This plate ties one leg of an overhead loader to a concrete floor and holds the six M24 studs on which the leg is levelled. From the plate's middle the studs stand at 160 mm to either side, and at 0 and 220 mm to front and rear; the leg's foot, 380 wide and 500 deep, sits on them with its underside 90 mm above the floor, and M16 anchors must be set and tightened with the leg in place. The worst load is 4 kN down with a tipping moment of 3.5 kN·m from front to rear, the room is 450 x 700 mm, and 240 are needed a year.

The studs need a deep thread and the anchors need open access from above. I take S235 plate 20 mm thick, laser-cut and then tapped. The M24 threads run right through, so they are nearly as deep as a standard nut is high, and no nuts are needed under the plate.

The plate is 380 wide like the foot, but 620 deep. That puts two rows of three 18 mm anchor holes at 285 mm from the middle, 35 mm beyond the foot's edge, where a socket reaches them. Tipping then pulls 3,500 / 0.57 / 3 = 2.05 kN on each anchor, with the weight left out. Between the anchor row and the stud row the plate bends over 65 mm: 400 N·m on a section weakened by two stud holes gives about 18 MPa. The corners are rounded to 10 mm.

CAD program (CadQuery, mm):

```python
"""Floor plate."""

import cadquery as cq

FOOT_W = 380
FLOOR_D = 620
FOOT_T = 20
FOOT_R = 10
STUD = 24
ANCHOR_D = 18

result = (
    cq.Workplane("XY")
    .box(FOOT_W, FLOOR_D, FOOT_T, centered=(True, True, False))
    .edges("|Z")
    .fillet(FOOT_R)
    .faces(">Z")
    .workplane(origin=(0, 0, FOOT_T))
    .rarray(2 * 160, 220, 2, 3)
    .hole(STUD)
    .faces(">Z")
    .workplane(origin=(0, 0, FOOT_T))
    .rarray(145, 2 * 285, 3, 2)
    .hole(ANCHOR_D)
)
```
